When a robot's swing axis runs away, a piece under its turret must push a crushable stop that resists with 124 kN in either direction. It sits on a downward-facing milled flat, 144 mm along the swing and 56 mm across, less its outer corners, which are cut off at 294 mm radius, centred 266 mm from the axis with 33 mm of ductile iron above; the stop's 56 mm round end face is centred 54 mm below the flat at 279 mm radius, and stands 21° off square to the piece when the crush begins, so that it pushes the piece outward too; between them the piece must pass a gate open from 268 to 293 mm radius whose sill lies 76 mm below the flat. One is needed for each of 1,000 robots a year, in coolant and swarf.

The blow acts sideways, 54 mm below the seat, so the dog needs a shear key and a long foot. A 36 mm spigot, 18 mm high, enters the turret and takes 124,000 / 1,018 = 122 MPa in shear. The foot is 140 × 52 × 24 mm; its outer corners overhang the flat by 6 mm, which does no harm. Its four M12 screws resist tipping, with about 40 kN on the worst. They also keep the dog from turning on its spigot, as the blow passes 22 mm outside the spigot's centre: 124 kN × 22 mm / (4 × 56.5 mm) = 12 kN across each. Screws of class 12.9 bear both.

The blade is 20 mm thick to pass the 25 mm gate, and 70 mm long along the swing. It reaches 73 mm down, 3 mm above the sill. The blow leans 21° outward, so it puts 116 kN along the blade and 44 kN across it. Where the blade leaves the foot, 30 mm above the blow, these bend it at 116 kN × 30 mm / 13,700 mm³ = 254 MPa and 44 kN × 30 mm / 4,120 mm³ = 320 MPa, together about 510 MPa at the worst point of its rounded end. C45 bar of this size yields at 300 to 370 MPa, so a blade of it would stay bent after a crash. The dog is therefore made of 42CrMo4, quenched and tempered, which yields at about 650 MPa in this size, 1.27 times the worst stress.

The foot's underside stays 2 mm above the stop's end face. Everything is milled from sawn bar in one piece, so no weld lies in the path of the blow. The bar is bought quenched and tempered, so no heat treatment warps the finished dog; it mills more slowly than C45.

CAD program (build123d, mm):

```python
"""Stop dog. Its spigot takes the blow into the turret; the screws keep it from tipping and from turning on the spigot.

The origin is the middle of its seat, 266 mm from the swing axis; z points down, and y away from the axis.
Its steel is 42CrMo4, bought quenched and tempered, as a crash bends the blade at about 510 MPa.
"""

import math
from types import SimpleNamespace as Sizes
from build123d import *

RIGHT = (1, 0, 0)
FRONT = (0, 1, 0)
DOWN = (0, 0, -1)
SLIP = 0.04
CLEAR = {3: 3.4, 4: 4.5, 5: 5.5, 6: 6.6, 8: 9, 10: 11, 12: 13.5, 16: 17.5, 20: 24}
HEAD = {3: 5.5, 4: 7, 5: 8.5, 6: 10, 8: 13, 10: 16, 12: 18, 16: 24}  # ISO 4762, class 12.9; all are set in thread locker, which also seals
DRILL_POINT = 140
REAMING = 0.2
STOP_DOG = Sizes(long=140, wide=52, thick=24, y=-266, z=311, blade=(70, 20), out=14, high=73, spigot=(36, 18), screws=(110, 26), screw=12)


def facing(way, x=0, y=0, z=0):
    """A place whose z axis looks that way."""
    return Plane((x, y, z), x_dir=FRONT if way[0] else RIGHT, z_dir=way).location


def along(spot, distance, turn=0):
    return spot * Pos(0, 0, distance) * Rot(0, 0, turn)


def corners_of(spot, wide, high):
    return [spot * Pos(i * wide / 2, j * high / 2) for i in (-1, 1) for j in (-1, 1)]


DOG_SCREWS = corners_of(Pos(), *STOP_DOG.screws)
CUTS = []  # a list of the machined features, with their sizes


def note(kind, spots, d, depth=0, point=None, **sizes):
    CUTS.extend(Sizes(kind=kind, spot=spot, d=d, depth=depth, point=point, **sizes) for spot in spots)


def cut_round(spots, profile):
    """Cuts a revolved profile (radius, height) at each place."""
    with BuildPart() as tool:
        with BuildSketch(Plane.XZ):
            Polygon(*profile, align=None)
        revolve(axis=Axis.Z)
    add([spot * tool.part for spot in spots], mode=Mode.SUBTRACT)


def drill(spots, d, depth, point=DRILL_POINT, ream=False):
    """A drilled hole, depth to its shoulder."""
    note("drill", spots, d - REAMING * ream, depth, point)
    note("ream", spots * ream, d, depth - 0.5, point)
    cut_round(spots, [(0, 0), (0, -depth - d / 2 / math.tan(math.radians(point / 2))), (d / 2, -depth), (d / 2, 0)])


def screw_hole(spots, size, depth, sunk=0):
    """A clearance hole, counterbored for the head."""
    drill(spots, CLEAR[size], depth + 1)
    if sunk:
        drill(spots, HEAD[size] + 2, sunk, point=180)


def spigot(spot, d, length, clear, stock=0, lead=1):
    """A journal milled on a boss, with a lead-in."""
    note("spigot", [spot], d, length, clear=clear, stock=stock, lead=lead)
    mouth = [(d / 2 - lead, 0), (d / 2, -lead)] if lead else [(d / 2, stock)]
    cut_round([spot], [*mouth, (d / 2, -length), (clear / 2, -length), (clear / 2, stock)])


def dog_blade():
    with BuildSketch() as blade:
        with Locations((0, STOP_DOG.out)):
            SlotOverall(*STOP_DOG.blade)
    return blade.sketch


g = STOP_DOG
with BuildPart() as dog:
    Box(g.long, g.wide, g.thick, align=(Align.CENTER, Align.CENTER, Align.MIN))
    extrude(dog.faces().sort_by(Axis.Z)[0], amount=g.spigot[1])
    spigot(facing(DOWN, z=-g.spigot[1]), g.spigot[0] - SLIP, g.spigot[1], g.long + 12)
    extrude(dog_blade(), amount=g.high)
    screw_hole([along(s, g.thick) for s in DOG_SCREWS], g.screw, g.thick, sunk=g.screw + 1)

result = dog.part
```
